This plate closes the underside of a mains-powered bench bag sealer. The cast body has a recess for it, x −330 to 342.5 and y ±57 mm, with 8.5 mm corner radii and a ledge 2 mm wide all round. Four M4 screws through the rubber feet hold it at x −278 and 292, y ±38. A fifth M4, at x −195, y 38, earths it.

Mains leads run about 12 mm above it. People will lift the 8.5 kg machine with their hands on this plate. The transformer inside gives off some 10 W on average, and that warm air has to get out. Dry room. We need 10,000 a year, and our largest press gives 160 tonnes.

The plate has to stay clear of the leads under about 85 N, vent 10 W and carry earth. Galvanised steel, 1 mm thick, conducts at its screw and needs no paint.

It measures 671 × 112.6 mm. That leaves 0.7 mm of play all round, and the edge still laps the ledge by 1.3 mm. With the edge borne all round, the sag when lifted is estimated at about 1 mm, to be tested.

Two groups of seven slots, 3 × 53 mm, let the air through. They are three times as wide as the sheet is thick, so the punches are not frail. The five screw holes are 4.5 mm.

Outline, slots and holes come out in one stroke: 3.16 m of cut edge × 1 mm × 320 MPa = 1.0 MN, about 103 tonnes. A 2 mm plate would need twice that, more than the press has.

The part in FreeCAD (millimetres):

```python
"""Bottom plate."""

import FreeCAD as App
import Part
from FreeCAD import Vector

WALL, FRONT_WALL = 3.5, 5
REAR_X = -331.5
FRONT_X = 345.5
HALF = 58.5
CORNER = 10
FEET = [(x, y) for x in (-278, 292) for y in (-38, 38)]
PLATE_T, PLATE_GAP, VENT_W, VENT_L, VENT_PITCH = 1, 0.7, 3, 50, 8
REBATE = 2  # the step inside the skirt that bears the bottom plate's edge all round
VENTS = [x + k * VENT_PITCH for x in (-150, 164) for k in range(-3, 4)]
BOND = (-195, 38)

PLATE_LAP = REBATE - PLATE_GAP
PLATE_REAR, PLATE_FRONT, PLATE_Y = REAR_X + WALL - PLATE_LAP, FRONT_X - FRONT_WALL + PLATE_LAP, HALF - WALL + PLATE_LAP


def vent(x):
    r, y = VENT_W / 2, VENT_L / 2
    outline = [
        Part.LineSegment(Vector(x + r, -y, 0), Vector(x + r, y, 0)),
        Part.Arc(Vector(x + r, y, 0), Vector(x, y + r, 0), Vector(x - r, y, 0)),
        Part.LineSegment(Vector(x - r, y, 0), Vector(x - r, -y, 0)),
        Part.Arc(Vector(x - r, -y, 0), Vector(x, -y - r, 0), Vector(x + r, -y, 0)),
    ]
    wire = Part.Wire([c.toShape() for c in outline])
    return Part.Face(wire).extrude(Vector(0, 0, PLATE_T))


plate = Part.makeBox(PLATE_FRONT - PLATE_REAR, 2 * PLATE_Y, PLATE_T, Vector(PLATE_REAR, -PLATE_Y, 0))
corners = [e for e in plate.Edges if e.BoundBox.ZLength > PLATE_T / 2]
plate = plate.makeFillet(CORNER - WALL + PLATE_LAP, corners)

holes = [Part.makeCylinder(4.5 / 2, PLATE_T, Vector(x, y, 0)) for x, y in [*FEET, BOND]]
plate = plate.cut(holes + [vent(x) for x in VENTS])

result = plate
Part.show(result)
```
